A walking toy robot stands on one foot at a time. This is the inner half of its left foot. x runs outward from the robot's middle, y rearward from the ankle, z up from the floor, in mm.

- The foot alone must hold the robot. The centre of mass stays at x = 0 and moves 15 either way along y.
- The right foot is the mirror image. It passes 9 higher at equal y, and lands 30 ahead or behind. The feet must not touch; link play may take 3.3 of any gap.
- Outer half: joint at x = 45.8 on the floor, 44.4 at z = 30. Its two screw posts, 5.2 across, end at x = 56, at y = -33, z = 11 and at y = 38, z = 10.5.
- Ankle pin: 3 across, from x = 28.5, at z = 30. The leg's end starts at x = 31.8 and rocks 5.3° each way.
- Levelling bar: eye 5.15, x = 39.3 to 42.3, at y = 19, z = 15.
- Stock rubber pads: 14 by 26 by 0.5, and 7 across by 1.
- Length under 150. Load: 5.5 N walking, 73 N in abuse.
- 100,000 a year.

The weight is at x = 0, outside any plain foot, so something must reach under it and still let the other foot land there. Three flat prongs do that, at y = -51, 4 and 56.5, reaching to x = -18.5. They are 16 mm wide at the root and 10 near the tip, so the other foot's prongs come down between them. In passing, over 4 mm stays free, more than the play takes.

Round pads under the outer prongs sit at x = -10.5, the larger ones at x = 37. The sole rises inward by its draft, which the thicker round pads make up.

I mould it in ABS with the shell in one piece, and ribs behind the prongs' roots. In abuse the prong pads take 37/47.5 of 73 N, or 57 N. With the weight 15 forward, 71.5/107.5 of that is on the front one: 38 N, 35 mm from its root. With the prongs' tops at z = 4.3 at the root, that would be about 44 MPa, at ABS's yield of 40 to 45. So the tops stand at z = 5 there, which gives about 32 MPa; it is still close to ABS's limit and to be tested.

A blind seat holds the ankle pin, a 5 mm peg the bar. Two screw wells join the halves.

The part in FreeCAD (millimetres):

```python
"""Left foot inner."""

import math
import FreeCAD as App
import Part
from FreeCAD import Vector

WALL, DRAFT, PLAY = 1.5, 1.0, 0.25
SHUT = 3.5  # windows that lie along the pull lean so far, for steel that shuts on steel there
CORNER_R, ROOT_R, FOOT_ROOT_R = 0.75, 0.4, 0.6  # inside radii between walls, and at the roots of bosses and ribs
SKIRT = 1.5  # each half is lofted from this far beyond its parting
PILOT, SCREW_HOLE, POST_D, WELL_D, WELL_WALL, WELL_FLOOR, SPIGOT = 2.05, 2.9, 5.2, 5.6, 1.2, 1.6, 1
PEG_D = 5.0
STUD_D = 7.5
ANKLE_Z = 30
BAR_Y = 19
BAR_DROP = 15
BAR_T = 3
BAR_LOW_X = 39.3
BAR_FOOT = (BAR_Y, ANKLE_Z - BAR_DROP)
PIN_D, PIN_X, ANKLE_X = 3, 28.5, 30.8
LEG_SEAM = [(-20, 46.7), (180, 37.5)]
SOLE_Z = 0.45
INSTEP = [(-34, 15, 27.5, 68, 4, 3), (-29.5, 24, 25.6, 72.5, 4.5, 3), (-24, 34, 25.2, 73.3, 5, 3.2), (-19, 42, 25.2, 73.5, 5, 3.2), (-14, 43.5, 25.2, 73.5, 5, 3.2), (0, 40.5, 25.2, 73.5, 5, 3.2), (20, 38, 25.2, 73.5, 5, 3.2), (28, 32, 25.2, 73, 5, 3), (37, 20, 26, 71, 4.5, 3), (44, 12, 28, 66, 4, 3)]
TOE_CAP = [(-59, 4.2, 30, 53, 3.5, 2), (-57, 7.5, 25.5, 61, 3.5, 2.1), (-52, 13, 24.5, 70.5, 3.5, 2.2), (-44, 19, 24.4, 78.3, 3.5, 2.2), (-35, 23.3, 24.4, 82.4, 3.5, 2.2), (-29, 25, 24.4, 83, 3.5, 2.2), (-21, 21, 25.8, 80, 3.5, 2.2), (-13, 13, 28.5, 70, 3.5, 2)]
HEEL_CAP = [(20, 14, 28.5, 69, 3.5, 2.6), (29, 22.5, 25.8, 77.5, 3.5, 2.7), (42, 22, 24.4, 81, 3.5, 2.7), (55, 14.5, 24.5, 77.5, 3.5, 2.5), (62, 7.5, 25.5, 66, 3.5, 2.2), (64.5, 4.2, 30, 54, 3.5, 2)]
PRONG_Y, PRONG_TIP, PRONG_W, PRONG_TOP, PRONG_RIB = (-51, 4, 56.5), -18.5, (16, 10), (5, 3.3), 7
ANKLE_MOUTH, MOUTH_Z, MOUTH_FLARE = (28.4, 63.2, -19.3, 22.4, 10.5), (33, 60), 13
INSTEP_BANDS = [[(-26, 38.5), (-4, 21, 1), (6, 21, 1), (6, 50), (-26, 50)], [(-36, 30.5), (-36, 27), (-24, 20, 0.5), (-19.5, 20, 0.5), (-27, 30.5)]]
FOOT_ROOM = (-55.5, 61)  # toe and heel are solid beyond this
FOOT_SCREWS = [(-33, 11), (38, 10.5)]
FOOT_MEET = 56


def spot(axes, *values):
    """The point with these values on the axes named."""
    named = dict(zip(axes, values))
    return Vector(named["x"], named["y"], named["z"])


def along(line, s):
    """The value at s on a line of (station, value) points."""
    (a, p), (b, q) = line
    return p + (q - p) * (s - a) / (b - a)


def spread(rows, count):
    """Rows at even steps, on curves that pass through the given ones without overshoot."""
    steps = [math.hypot(b[0] - a[0], max(abs(v - u) for u, v in zip(a[1:5], b[1:5]))) for a, b in zip(rows, rows[1:])]
    rates = [[(v - u) / h for u, v in zip(a, b)] for a, b, h in zip(rows, rows[1:], steps)]
    slopes = [rates[0], *([2 * p * q / (p + q) if p * q > 0 else 0 for p, q in zip(a, b)] for a, b in zip(rates, rates[1:])), rates[-1]]
    out = []
    for i in range(count):
        s, k = i * sum(steps) / (count - 1), 0
        while k < len(steps) - 1 and s > steps[k]:
            s, k = s - steps[k], k + 1
        t, h = s / steps[k], steps[k]
        out.append([(1 + 2 * t) * (1 - t) ** 2 * a + t * (1 - t) ** 2 * h * p + t * t * (3 - 2 * t) * b + t * t * (t - 1) * h * q for a, b, p, q in zip(rows[k], rows[k + 1], slopes[k], slopes[k + 1])])
    return out


def shrunk(rows, inset):
    """The rows of the surface that lies inset inside theirs (outside, if negative)."""
    fine, out, way = spread(rows, 500), [], math.copysign(1, inset)
    first, last = fine[0][0] + inset, fine[-1][0] - inset
    for i in range(90):
        s = first + (last - first) * (1 - math.cos(math.pi * (i + 0.5) / 90)) / 2
        near = [(r, math.sqrt(inset**2 - (r[0] - s) ** 2)) for r in fine if abs(r[0] - s) < abs(inset)] or [(min(fine, key=lambda r: abs(r[0] - s)), abs(inset))]
        sizes = [sign * way * max(sign * way * r[k] + rise for r, rise in near) for k, sign in ((1, 1), (2, -1), (3, 1), (4, -1))]
        if sizes[1] - sizes[0] > 2:
            out.append([s, *sizes, *min(fine, key=lambda r: abs(r[0] - s))[5:]])
    return out


def arch(axes, s, u0, u1, base, crown, fullness, lean, tilt):
    """Half a section: a rounded arch from base to crown, 2 an ellipse and 8 nearly square, that leans in by its draft."""
    turns = [math.pi * k / 16 for k in (0, 0.4, *range(1, 16), 15.6, 16)]
    reach = [(abs(math.cos(t)) ** fullness + abs(math.sin(t)) ** fullness) ** (-1 / fullness) for t in turns]
    top, half, high = (2 + reach[8] * math.sin(turns[8])) / 3, (u1 - u0) / 2, crown - base
    lean = min(lean * abs(high), 0.5 * half)
    unit = [(r * math.cos(t), r * math.sin(t) / top) for r, t in zip(reach, turns)]
    points = [spot(axes, s + tilt * high * v, u0 + half + (half - lean * v) * u, base + high * v) for u, v in unit]
    rim = Part.BSplineCurve()
    rim.buildFromPolesMultsKnots(points, [4] + [1] * 15 + [4], [float(k) for k in range(17)], False, 3)
    return Part.Wire([rim.toShape(), Part.LineSegment(points[-1], points[0]).toShape()])


def skin(rows, inset=0):
    """The smooth solid through rows, on the inner side of the seam, with draft on its flanks and ends."""
    rows = [(y, -h, h, *rest) for y, h, *rest in rows]
    rows = spread(shrunk(rows, inset) if inset else rows, min(12 + 2 * len(rows), 34))
    slope, wires = math.tan(math.radians(1.3 * DRAFT)), []
    seam = along(LEG_SEAM, ANKLE_Z)
    base = seam + SKIRT + max(inset, 0) / 4
    for k, (s, u0, u1, w0, w1, n0, n1) in enumerate(rows):
        a, b = rows[max(k - 1, 0)], rows[min(k + 1, len(rows) - 1)]
        lean = slope * min(math.hypot(1, max(abs(b[1] - a[1]), abs(b[2] - a[2])) / max(b[0] - a[0], 0.01)), 2.5)
        tilt = slope * (rows[0][0] + rows[-1][0] - 2 * s) / (rows[-1][0] - rows[0][0])
        wires.append(arch("yzx", s, u0, u1, base, w0, n0, lean, -tilt))
    trim = Part.makeBox(100, 200, 200, Vector(seam + SKIRT - 0.1 - 100, -100, -100))  # the flat side is a true plane
    return Part.makeLoft(wires, True, False, False, 8).common(trim)


def oblong(u0, u1, v0, v1):
    return [(u0, v0), (u1, v0), (u1, v1), (u0, v1)]


def contour(points, place, grow=0):
    """A closed wire through corners (u, v, radius), grown outward; place puts (u, v) in space."""
    flat = [Vector(p[0], p[1], 0) for p in points]
    turn = math.copysign(1, sum(a.cross(b).z for a, b in zip(flat, flat[1:] + flat[:1])))
    runs = []
    for a, b, c, p in zip(flat[-1:] + flat, flat, flat[1:] + flat[:1], points):
        into, out = (b - a).normalize(), (c - b).normalize()
        mitre = Vector(into.y + out.y, -into.x - out.x, 0) * (turn / (1 + into.dot(out)))
        corner, bend = b + mitre * grow, math.atan2(into.cross(out).z, into.dot(out))
        if len(p) > 2:
            r = max(p[2] + grow * math.copysign(1, bend * turn), 0.15)
            leg = r * abs(math.tan(bend / 2))
            runs.append([corner - into * leg, corner + (out - into).normalize() * (r * (1 / math.cos(bend / 2) - 1)), corner + out * leg])
        else:
            runs.append([corner])
    runs, edges = [[place(v.x, v.y) for v in run] for run in runs], []
    for run, after in zip(runs, runs[1:] + runs[:1]):
        if len(run) > 1:
            edges.append(Part.Arc(*run).toShape())
        if (run[-1] - after[0]).Length > 1e-5:
            edges.append(Part.LineSegment(run[-1], after[0]).toShape())
    return Part.Wire(edges)


def prism(points, start, end, draft=DRAFT):
    """An outline drawn along x, narrowing by its draft (widening, if that is negative)."""
    levels = [(start, 0), (end, -abs(end - start) * math.tan(math.radians(draft)))]
    return Part.makeLoft([contour(points, lambda u, v: Vector(w, u, v), grow) for w, grow in levels], True, True)


def turned(profile, at):
    """A solid of revolution about x from (radius, place on the axis)."""
    rim = [Vector(w, at[0] + r * math.cos(0.7), at[1] + r * math.sin(0.7)) for r, w in profile]
    return Part.Face(Part.makePolygon(rim + rim[:1])).revolve(Vector(0, at[0], at[1]), Vector(1, 0, 0), 360)


def slab(points):
    """An outline in x and z, drawn across the whole foot."""
    rim = [Vector(x, -100, z) for x, z in points]
    return Part.Face(Part.makePolygon(rim + rim[:1])).extrude(Vector(0, 200, 0))


def beyond():
    """All that lies past the parting."""
    return slab([(along(LEG_SEAM, -100), -100), (along(LEG_SEAM, 100), 100), (100, 100), (100, -100)])


def post(at, tip, length, d, hole):
    """A cored boss, from its tip toward the wall."""
    root, grow = tip - length, length * math.tan(math.radians(0.6))
    return turned([(hole / 2 + 0.3, tip), (d / 2 - 0.3, tip), (d / 2, tip - 0.3), (d / 2 + grow, root), (hole / 2 - grow, root), (hole / 2, tip - 0.3)], at)


def stud(at, root, shoulder, tip, d=STUD_D):
    """A cored pivot peg on a shoulder."""
    grow = (shoulder - root) * math.tan(math.radians(0.6))
    return turned([(PILOT / 2 - (tip - root) * math.tan(math.radians(0.6)), root), (d / 2 + grow, root), (d / 2, shoulder), (PEG_D / 2, shoulder), (PEG_D / 2 - 0.03, tip - 0.3), (PEG_D / 2 - 0.3, tip), (PILOT / 2, tip)], at)


def well(at, meet):
    """The tube in which a screw's head sinks; the other half's post bears on it at meet."""
    r, start, end = WELL_D / 2 + WELL_WALL, meet + SPIGOT - 0.1, meet - 50
    return turned([(0, start), (r, start), (r + (start - end) * math.tan(math.radians(0.6)), end), (0, end)], at)


def well_hole(at, meet):
    seat, r = meet - WELL_FLOOR, POST_D / 2 + 0.1
    return turned([(0, meet + 1.2), (r + 0.15, meet + 1.2), (r, meet), (SCREW_HOLE / 2, meet), (SCREW_HOLE / 2, seat), (WELL_D / 2, seat), (WELL_D / 2 + 0.52, seat - 50), (0, seat - 50)], at)


def middle(edge):
    return edge.valueAt((edge.FirstParameter + edge.LastParameter) / 2)


def boss_root(edge):
    """Whether a boss meets the wall here. Pilot holes keep their flat floors."""
    p = middle(edge)
    if not isinstance(edge.Curve, Part.BSplineCurve) or p.x > along(LEG_SEAM, ANKLE_Z):
        return False
    return any(SCREW_HOLE / 2 < math.hypot(p.y - y, p.z - z) < 4.4 for y, z in [(0, ANKLE_Z), BAR_FOOT, *FOOT_SCREWS])


def rib_root(edge):
    """Whether a rib meets the wall or the sole here."""
    p = middle(edge)
    if p.x > along(LEG_SEAM, ANKLE_Z) or p.z > PRONG_RIB + 0.5:
        return False
    return any(abs(p.y - y) < 0.95 for y in PRONG_Y) and (p.z < 3 or p.x < 33)


def coved(room, features, is_root, r=ROOT_R):
    """A room less the bosses and ribs that stand on its walls, with their roots rounded."""
    rest = room.cut(features)
    return rest.makeFillet(r, [edge for edge in rest.Edges if is_root(edge)])


def prong(y):
    root, (wide, slim), (thick, thin) = 27, PRONG_W, PRONG_TOP
    rows = [(PRONG_TIP, 3, thin - 0.5), (PRONG_TIP + 1.5, slim - 3.2, thin - 0.2), (PRONG_TIP + 6, slim, thin), (4, (wide + slim) / 2, (thick + thin) / 2), (root, wide, thick), (48, wide + 0.6, thick + 0.3)]
    return Part.makeLoft([arch("xyz", x, y - w / 2, y + w / 2, -1, top, 4, 0, 0) for x, w, top in spread(rows, 30)], True, False, False, 8)


def above_sole(inset=0):
    """All above the sole, which rises from the seam by its draft"""
    seam, rise = along(LEG_SEAM, 0), math.tan(math.radians(0.6 * DRAFT))
    return slab([(seam + 20, SOLE_Z + inset - 20 * rise), (seam - 100, SOLE_Z + inset + 100 * rise), (seam - 100, 80), (seam + 20, 80)])


def foot_opening():
    """The ankle's mouth. Its front and rear edges lean from the seam"""
    (inner, outer, front, rear, r), seam = ANKLE_MOUTH, along(LEG_SEAM, MOUTH_Z[0])

    def corner(x, y):
        return (x, y + math.copysign(math.tan(math.radians(SHUT)), y) * (x - seam), r)

    def section(x):
        return [corner(x, front), corner(outer, front), corner(outer, rear), corner(x, rear)]

    return Part.makeLoft([contour(section(inner - flare), lambda x, y: Vector(x, y, z)) for z, flare in zip(MOUTH_Z, (0, MOUTH_FLARE))], True, True)


def rounded_foot_room():
    """The corner between the wall and the sole has a radius"""
    seam, rooms = along(LEG_SEAM, ANKLE_Z), []
    reach = above_sole(WALL).common(prism(oblong(*FOOT_ROOM, -5, 70), seam + 4, seam - 45))
    for rows in (INSTEP, TOE_CAP, HEEL_CAP):
        room = skin(rows, WALL).common(reach)
        floor = min(room.Faces, key=lambda face: face.CenterOfMass.z)
        corner = max((edge for edge in floor.Edges if edge.BoundBox.XLength > 1), key=lambda edge: edge.Length)
        rooms.append(room.makeFillet(CORNER_R, [corner]))
    return rooms[0].fuse([*rooms[1:], beyond()]).removeSplitter()  # open past the parting, where only the wells stand


def make_foot():
    seam = along(LEG_SEAM, ANKLE_Z)
    raised = skin(INSTEP, -0.8)
    bands = [raised.common(prism(band, seam + 3, seam - 35, draft=0.7)) for band in INSTEP_BANDS]
    bodies = [skin(rows) for rows in (INSTEP, TOE_CAP, HEEL_CAP)] + bands + [prong(y) for y in PRONG_Y]
    bodies += [Part.makeCylinder(WELL_D, 20, Vector(40, y, z), Vector(1, 0, 0)) for y, z in FOOT_SCREWS]  # stock for the wells' ends
    bosses = [post((0, ANKLE_Z), ANKLE_X, 20, 6.2, PIN_D - 0.6)]
    bosses += [well(at, FOOT_MEET) for at in FOOT_SCREWS]
    bosses += [stud(BAR_FOOT, 20, BAR_LOW_X - PLAY, BAR_LOW_X + BAR_T + PLAY)]
    ribs = [prism(oblong(y - 0.7, y + 0.7, -1, PRONG_RIB), seam - 1, 20, draft=-0.55) for y in PRONG_Y]  # behind the prongs' roots
    room = coved(rounded_foot_room(), bosses, boss_root, FOOT_ROOT_R)
    room = coved(room, ribs, rib_root)
    foot = bodies[0].fuse(bodies[1:]).common(above_sole()).cut(room)
    r, end = PIN_D / 2 + 0.03, PIN_X - 0.15
    seat = turned([(0, ANKLE_X), (r + 0.3, ANKLE_X), (r, ANKLE_X - 0.3), (r, end), (0, end)], (0, ANKLE_Z))  # for the ankle pin; its floor keeps the pin from wandering
    return foot.cut([foot_opening(), seat, *(well_hole(at, FOOT_MEET) for at in FOOT_SCREWS)])


result = make_foot()
Part.show(result)
```
